A fan motor spins at 9,000 rpm in a robot vacuum, upright in a plastic socket that would otherwise rattle and hum, and this part must hold it there without screws and keep the two from touching. The can is 17.1 mm across with two solder tags below it, 12.1 apart; the socket, 10 mm deep and slit 4.4 wide on two opposite sides for the tags and leads, leaves a gap of 0.8 mm round the can, and its seat lies 0.8 below the can's underside. The motor weighs 18 g and twists with up to 3 mN m when jammed; 200,000 sets a year are pushed together by hand.

Holding and damping in one piece points to soft rubber, squeezed in place. I mould a cup in natural rubber, which stops the rattle and needs no adhesive. It does not take away the 150 Hz of the rotor. Even in shear, at 0.6 MPa, so thin a wall has a stiffness of 0.6 x 370 / 0.8 = 280 N/mm, on which 18 g bounces at some 630 Hz, and rubber isolates only above 1.4 times that, or 880 Hz. Even the buzz of the motor's own brushes, 6 x 150 = 900 Hz with the usual three poles, is hardly dulled. The rotor's hum must be kept down by a well-balanced impeller.

Its wall is 1.0 mm in a gap of 0.8, a squeeze of one fifth: enough to grip, and still possible by hand. The bore is 16.9 mm, so the cup stays on the can while both are pushed in. The lower outer edge is bevelled to enter the socket.

The cup is 9 mm high. Even at a pressure of 0.1 MPa, about 370 mm² of contact between the slits with a friction of 0.5 holds 0.1 x 370 x 0.5 x 8.55 = 158 mN m, far above a jammed motor's 3.

A lip 0.8 mm thick turns in under the can and keeps it off the seat. It stops at a radius of 7.65 mm, outside the tags.

The part in CadQuery (millimetres):

```python
"""Motor sleeve."""

import cadquery as cq

CAN_D = 17.1
SLEEVE_H, SLEEVE_T, SLEEVE_SQUEEZE, SLEEVE_LIP = 9.0, 1.0, 0.2, 0.8


def make_motor_sleeve():
    """A rubber cup that is squeezed between the fan motor and its socket."""
    bore = CAN_D / 2 - SLEEVE_SQUEEZE / 2
    r = bore + SLEEVE_T
    return (
        cq.Workplane("XZ")
        .polyline([
            (bore - 0.8, 0),
            (r - 0.3, 0),
            (r, 0.4),
            (r, SLEEVE_H),
            (bore, SLEEVE_H),
            (bore, SLEEVE_LIP),
            (bore - 0.8, SLEEVE_LIP),
        ])
        .close()
        .revolve(360, (0, 0, 0), (0, 1, 0))
    )


result = make_motor_sleeve()
```
